- Joins a 2 inch hygienic clamp line to a fixed male pipe thread; liquid passes straight through.
- Datum: the clamp sealing face. All interfaces share one axis.
- Clamp: flange 64 mm, rim 2.85 mm, back sloping 20°, straight from 63 to 53 mm diameter; 8 mm free behind the rim.
- Gasket: half-round groove, radius 1.6 mm, on a 56.5 mm circle.
- Line bore: 47.5 mm, no ledge.
- Pipe: 2-11.5 NPT male, entering the far end by up to 22.1 mm.
- Wrench: smooth jaws opening to 75 mm, 150 N·m.
- Pressure: 47.6 bar.
- Meets hot caustic, acid, dilute bleach and 121 °C steam. Must drain with the clamp end down.
- At most 70 mm long.
- 3,000 a year from a machine shop whose lathes cannot groove a face.

Bleach and a crevice-forming thread point to stainless steel 316. At 3,000 a year I turn it from hollow bar, which saves boring out a solid core.

The clamp seat must stay straight to 53 mm. With a 1.6 mm root radius that allows a 50.8 mm neck and a 1.65 mm wall. Hoop stress at 47.6 bar is 4.76 × 49.15 / 3.3 = 71 MPa.

The socket is 69.5 mm across, leaving 4.7 mm outside the thread roots at the mouth. Ten turns of thread give the 22.1 mm the pipe needs. A plain land follows, then a 30° cone that drains into the bore.

Four flats, 64 mm across, let a wrench pass the flange. They sit over the plain bore, where 8.25 mm of wall backs the jaws, and the torque bypasses the neck. They are milled in one set-up with the gasket groove, which the lathe cannot cut. A 0.5 mm step below each flat's end ramp lets the chamfer cutter pass the rim.

The model, in CadQuery:

```python
"""Adapter. Axis along z, with the sealing face on z = 0."""

import math
import cadquery as cq

LENGTH = 59.5
FLANGE_D = 64
RIM = 2.85
RIM_R = 0.4
BACK_ANGLE = 20
GROOVE_D = 56.5  # gasket groove
GROOVE_R = 1.6
LIP_CHAMFER = 0.2  # spares the gasket's bead
NECK_D = 50.8
NECK_R = 1.6
BORE_D = 47.5
SOCKET_D = 69.5
SHOULDER = 13  # from the sealing face
SHOULDER_CHAMFER = 0.5
MOUTH_CHAMFER = 1
ENTRY_D = 60.5  # 45 degree lead-in, to below the thread's roots
SOCKET_DEPTH = 26.5  # thread, run-out and a plain land
FLOOR_ANGLE = 30  # the cone that drains into the bore
FLATS = 4
ACROSS_FLATS = 64  # no less than the flange, so that thick jaws clear its rim
FLAT_END = 25.5  # from the sealing face
FLAT_STEP = 0.5  # at the foot of the ramp, so that its cutter passes the rim
RAMP_ANGLE = 45
PITCH = 25.4 / 11.5
TAPER = 1 / 16
PITCH_D = 58.325
THREAD_ANGLE = 60
CREST_FLAT, ROOT_FLAT = 0.16, 0.1  # the standard allows 0.084 to 0.186
TURNS = 10  # full turns: 5 by hand, 3 by wrench, and 1 each for the tolerance of pipe and socket
FLANGE_ROOT = RIM + (FLANGE_D - NECK_D) / 2 * math.tan(math.radians(BACK_ANGLE))
FLANK_SLOPE = math.tan(math.radians(THREAD_ANGLE / 2))
MAJOR_D = PITCH_D + (PITCH / 2 - ROOT_FLAT) / FLANK_SLOPE
MINOR_D = PITCH_D - (PITCH / 2 - CREST_FLAT) / FLANK_SLOPE
THREAD_HEIGHT = (MAJOR_D - MINOR_D) / 2
THREAD_LENGTH = TURNS * PITCH
ENTRY_DEPTH = (ENTRY_D - MINOR_D) / (2 - TAPER)
FLOOR_D = MINOR_D - TAPER * SOCKET_DEPTH
CONE_DEPTH = SOCKET_DEPTH + (FLOOR_D - BORE_D) / 2 * math.tan(math.radians(FLOOR_ANGLE))

# Flange, neck and socket
adapter = (
    cq.Workplane("XZ")
    .polyline([(0, 0), (FLANGE_D / 2, 0), (FLANGE_D / 2, RIM), (NECK_D / 2, FLANGE_ROOT), (NECK_D / 2, SHOULDER),
               (SOCKET_D / 2, SHOULDER), (SOCKET_D / 2, LENGTH), (0, LENGTH)])
    .close()
    .revolve()
    .edges("%CIRCLE").filter(lambda e: abs(e.radius() - FLANGE_D / 2) < 1e-4).fillet(RIM_R)
    .edges("%CIRCLE").filter(lambda e: abs(e.radius() - NECK_D / 2) < 1e-4).fillet(NECK_R)
    .edges(cq.selectors.RadiusNthSelector(-1)).edges("<Z").chamfer(SHOULDER_CHAMFER)
    .faces(">Z").edges().chamfer(MOUTH_CHAMFER)
)

# Bore, cone, taper, lead-in and gasket groove
bore = (
    cq.Workplane("XZ")
    .polyline([(0, 0), (BORE_D / 2, 0), (BORE_D / 2, LENGTH - CONE_DEPTH), (FLOOR_D / 2, LENGTH - SOCKET_DEPTH),
               (ENTRY_D / 2 - ENTRY_DEPTH, LENGTH - ENTRY_DEPTH), (ENTRY_D / 2, LENGTH), (0, LENGTH)])
    .close()
    .revolve()
)
groove = cq.Workplane("XZ").moveTo(GROOVE_D / 2, 0).circle(GROOVE_R).revolve()
lip = GROOVE_R + LIP_CHAMFER
lips = (
    cq.Workplane("XZ")
    .polyline([(GROOVE_D / 2 - lip, 0), (GROOVE_D / 2 + lip, 0),
               (GROOVE_D / 2 + lip - GROOVE_R / 2, GROOVE_R / 2), (GROOVE_D / 2 - lip + GROOVE_R / 2, GROOVE_R / 2)])
    .close()
    .revolve()
)
adapter = adapter.cut(bore).cut(groove).cut(lips)

# Wrench flats, each ending in a low step and a ramp
depth = (SOCKET_D - ACROSS_FLATS) / 2
ramp_end = FLAT_END + (depth - FLAT_STEP) / math.tan(math.radians(RAMP_ANGLE))
flat = (
    cq.Workplane("XZ")
    .polyline([(0, SHOULDER), (depth, SHOULDER), (depth, ramp_end), (FLAT_STEP, FLAT_END), (0, FLAT_END)])
    .close()
    .extrude(SOCKET_D / 2, both=True)
    .translate((ACROSS_FLATS / 2, 0, 0))
)
for i in range(FLATS):
    adapter = adapter.cut(flat.rotate((0, 0, 0), (0, 0, 1), i * 360 / FLATS))

# Taper thread: one turn that runs out into the land, then the full turns out through the mouth
vee_depth = THREAD_HEIGHT + ROOT_FLAT / 2
vee_width = ROOT_FLAT + 2 * vee_depth * FLANK_SLOPE
roots = [(MAJOR_D - TAPER * (THREAD_LENGTH - turn * PITCH)) / 2 for turn in range(TURNS + 2)]
roots = [roots[0] - PITCH] + roots
inner_end = LENGTH - THREAD_LENGTH - PITCH
turns = []
for turn, (start, end) in enumerate(zip(roots, roots[1:])):
    slant = math.hypot(PITCH, end - start)  # pitch and height are measured along the cone
    turns += cq.Wire.makeHelix(slant, slant, start, center=cq.Vector(0, 0, inner_end + turn * PITCH),
                               angle=math.degrees(math.atan2(end - start, PITCH))).Edges()
helix = cq.Wire.assembleEdges(turns)
thread = (
    cq.Workplane("XZ", origin=(roots[0], 0, inner_end))
    .polyline([(0, -ROOT_FLAT / 2), (0, ROOT_FLAT / 2), (-vee_depth, vee_width / 2), (-vee_depth, -vee_width / 2)])
    .close()
    .sweep(helix, isFrenet=True, transition="transformed")
)

result = adapter.cut(thread)
```
